The shaft of a 750 W servo motor, 3000 rpm, 20,000 a year. Distances run from the mounting face, plus towards the machine.

- Machine: 19 h6 up to +35; key 6 x 6 x 25, centred at +21; M6 thread in the end.
- Lip seal on 20 mm, from -2.5 to +2.5.
- Front bearing, 20 mm bore, -16 to -4, pushed against a shoulder behind it.
- Rotor core with end discs, 22 mm bore, -60 to -19, pressed on from the rear. A tab in its bore, 3.1 mm wide, reaches in to 10.3 mm from the axis.
- Rear bearing, 15 mm bore, -76.5 to -65.5, with a shoulder in front of it.
- Magnet hub, 10 mm bore, on the tail at -79.5, held by an M3 screw.

Loads: 343 N across at +21, 98 N along, 7.17 N m peak.

The worst section is the inner end of the key's slot, where 15.5 mm of steel is left. On a round of that size, 4.3 N m of bending and 7.17 N m of torque give about 12 and 10 MPa. Plain C45 is ample, so the sizes follow from the neighbours.

- It is turned from bar. A 25 mm collar, 3 mm wide, is the largest step: the core stops on its rear side and the front bearing on its other side. Diameters fall towards both ends, so everything slides on.
- Bearing seats and extension are ground between centres. The rings get 0.01 mm of interference. In a 90° cone a 60° centre would bear only on the thread's edge, so both end holes open in 60° cones: from 6.4 to 9.6 mm across at the M6 thread, and from 3.2 to 4.5 mm at the M3. The centre's tip would still touch the threads down to 4.0 and 1.7 mm from the end faces, so the 6.4 and 3.2 mm bores run on to 5 and 2 mm. The hub's M3 x 6 screw reaches 4.4 mm in, which leaves it 2.4 mm of thread, the height of a nut.
- The core's seat is knurled and 0.04 mm oversize. A shallow slot takes the core's tab and fixes its angle.
- The key's slot runs out through the shaft's end. Both slots are milled in one setting, which ties the magnets' angle to the key.

CAD program (FreeCAD, mm):

```python
"""Shaft. The seat of the rotor core is knurled; the other seats and the extension are ground.
z runs toward the machine, and the mounting face lies at z = 96 (FACE_Z)."""

import math
import FreeCAD as App
import Part
from FreeCAD import Vector

FACE_Z = 96
FRONT_BEARING, FRONT_BEARING_Z = (20, 42, 12, 27), 80  # 6004-2Z/C3: bore, outside, width, inner ring
REAR_BEARING, REAR_BEARING_Z = (15, 35, 11, 21.4), 19.5  # 6202-2Z/C3
SHAFT_D, SHAFT_OUT, SHAFT_STEP_Z = 19, 35, 99.5  # 19 h6 x 35
KEY_W = 6
KEY_L = 25
KEY_DEPTH = 3.5
KEY_Z = 117
KEYWAY_L = KEY_L + 5  # the keyway runs out through the end face
END_THREAD, END_THREAD_L, END_DEPTH = 6, 16, 21  # M6 in the drive end: thread, its depth, and the drill's depth
CORE_SEAT_D, COLLAR_D, SHOULDER_D, TAIL_D, TAIL_Z = 22, 25, 20, 10, 16.5
CORE_KEYWAY = (3.175, 10.15)
RING_GRIP = 0.01
CORE_GRIP = 0.04
KEY_GRIP = 0.03
LAMINATIONS = 74
LAMINATION_T = 0.5
STACK_Z = 38
STACK = LAMINATIONS * LAMINATION_T
DISC_T = 2


def slope(degrees):
    return math.tan(math.radians(degrees))


def section(*points):
    """An outline of (radius, z), to revolve about z."""
    return Part.Face(Part.makePolygon([Vector(r, 0, z) for r, z in points + points[:1]]))


def revolved(*points):
    return section(*points).revolve(Vector(0, 0, 0), Vector(0, 0, 1), 360)


def keyway(x, z, centres, width):
    """A round-ended slot along z, centred on z, from its floor at x outward."""
    r, low, high = width / 2, z - centres / 2, z + centres / 2
    outline = Part.Wire([
        Part.LineSegment(Vector(x, -r, low), Vector(x, -r, high)).toShape(),
        Part.Arc(Vector(x, -r, high), Vector(x, 0, high + r), Vector(x, r, high)).toShape(),
        Part.LineSegment(Vector(x, r, high), Vector(x, r, low)).toShape(),
        Part.Arc(Vector(x, r, low), Vector(x, 0, low - r), Vector(x, -r, low)).toShape()])
    return Part.Face(outline).extrude(Vector(KEY_W, 0, 0))


def tapped(d, drill, thread, depth):
    """A blind tapped hole that runs from z = 0 toward -z and ends in the drill's point."""
    return revolved((0, 0), (d / 2, 0), (d / 2, -thread), (drill / 2, -thread), (drill / 2, -depth), (0, -depth - drill / 2 * slope(20)))


def centre_seat(mouth, bore, depth):
    """A 60° cone for the grinding centre, from z = 0 toward -z, and a bore that keeps the thread clear of the centre's tip."""
    return revolved((0, 0), (mouth / 2, 0), (bore / 2, (bore - mouth) / 2 / slope(30)), (bore / 2, -depth), (0, -depth))


SEAT_TOP_Z = STACK_Z + STACK
SHIELD_TOP_Z = REAR_BEARING_Z + REAR_BEARING[2]
SHAFT_END_Z = FACE_Z + SHAFT_OUT
SHAFT_STEPS = [  # diameter, and the height where it ends
    (TAIL_D - 0.02, REAR_BEARING_Z - 0.5), (REAR_BEARING[0] + RING_GRIP, SHIELD_TOP_Z), (SHOULDER_D, STACK_Z - DISC_T - 0.5), (CORE_SEAT_D + CORE_GRIP, SEAT_TOP_Z + DISC_T),
    (COLLAR_D, FRONT_BEARING_Z), (FRONT_BEARING[0] + RING_GRIP, SHAFT_STEP_Z), (SHAFT_D, SHAFT_END_Z)]
SHAFT_CHAMFER = 0.4
KEYWAY_Z, CORE_KEYWAY_Z = KEY_Z + (KEYWAY_L - KEY_L) / 2, (STACK_Z - DISC_T - 2.5, SEAT_TOP_Z + 0.2)


def shaft_outline():
    """(radius, z) from the tail to the drive end, with a lead-in on each seat."""
    points, z, c = [], TAIL_Z, SHAFT_CHAMFER
    for d, end in SHAFT_STEPS:
        rising = end <= SEAT_TOP_Z + DISC_T
        points += [(d / 2 - c, z), (d / 2, z + c), (d / 2, end)] if rising else [(d / 2, z), (d / 2, end - c), (d / 2 - c, end)]
        z = end
    return points


shaft = revolved((0, TAIL_Z), *shaft_outline(), (0, SHAFT_END_Z))

key_slot_w = KEY_W - KEY_GRIP
shaft = shaft.cut(keyway(SHAFT_D / 2 - KEY_DEPTH, KEYWAY_Z, KEYWAY_L - key_slot_w, key_slot_w))
shaft = shaft.cut(keyway(CORE_KEYWAY[1], sum(CORE_KEYWAY_Z) / 2, CORE_KEYWAY_Z[1] - CORE_KEYWAY_Z[0], CORE_KEYWAY[0]))

drive_end = App.Placement(Vector(0, 0, SHAFT_END_Z), App.Rotation())
for hole in (tapped(END_THREAD, 5, END_THREAD_L, END_DEPTH), centre_seat(9.6, 6.4, 5)):
    shaft = shaft.cut(hole.transformed(drive_end.toMatrix()))

tail_end = App.Placement(Vector(0, 0, TAIL_Z), App.Rotation(Vector(1, 0, 0), 180))
for hole in (tapped(3, 2.5, 6, 8), centre_seat(4.5, 3.2, 2)):
    shaft = shaft.cut(hole.transformed(tail_end.toMatrix()))

result = shaft.removeSplitter()
Part.show(result)
```
